A camera boom is bolted through the corner of a 12 mm plywood board. Behind the board we need something that stops the bolt from turning and keeps its nut from sinking into the wood.

Take the bolt's axis as datum. The bolt is a 6 mm stud with two flats, 5 mm across, parallel to one of the box's rails. It comes through an 8 mm hole in the board. Two rails meet in this corner at a right angle, and their inner faces each lie 6 mm from the axis. The other two sides are open. The nut is round, 11 mm in diameter and 5 thick, and the stud reaches 7 mm beyond the board.

The boom's weight twists the stud with about 0.07 N m. The part is hidden inside the box, in dry air. We make one.

The two rails already form a fixed corner, so a square plate pushed into it cannot turn and needs no screw of its own. It is laser-cut from 1.52 mm aluminium sheet in one flat outline. With the 5 mm nut it uses 6.5 of the stud's 7 mm.

The plate is 22 mm square with 2 mm corners. The hole sits off centre, 5.9 mm from the two edges that face the rails, which leaves 0.1 mm of play there. The nut's 5.5 mm radius still lies wholly on the plate.

The hole is 6.2 mm in diameter and 5.1 between its flats, so it slips over the stud and keys it.

Around the board's 8 mm hole the bare nut would press on only 45 mm² of plywood. The plate spreads that over about 430 mm².

The model, in build123d:

```python
"""Boom foot plate. Spreads the nut's load on the plywood; its edges at +x and +y lie against the rails."""

from build123d import *

BOARD = 290
RAIL_T = 9
FIELD = (175, 175)
PEG_PITCH = 50
POST = (FIELD[0] + 2 * PEG_PITCH, FIELD[1] + 2 * PEG_PITCH)
FOOT_FLATS = 5
FOOT_PLATE = 22
FOOT_PLATE_T = 1.52
KEY_PLAY = 0.1


def keyed_hole(d, flats):
    """For a stud with two flats across x."""
    with BuildSketch() as hole:
        Circle(d / 2 + KEY_PLAY)
        Rectangle(flats + KEY_PLAY, 2 * d, mode=Mode.INTERSECT)
    return hole.sketch


FOOT_STUD_D = 6

hole, corner = keyed_hole(FOOT_STUD_D, FOOT_FLATS), BOARD - RAIL_T - POST[0] - KEY_PLAY
with BuildPart() as plate:
    with BuildSketch():
        with Locations((corner, corner)):
            RectangleRounded(FOOT_PLATE, FOOT_PLATE, 2, align=(Align.MAX, Align.MAX))
        add(hole, mode=Mode.SUBTRACT)
    extrude(amount=FOOT_PLATE_T)

result = plate.part
```
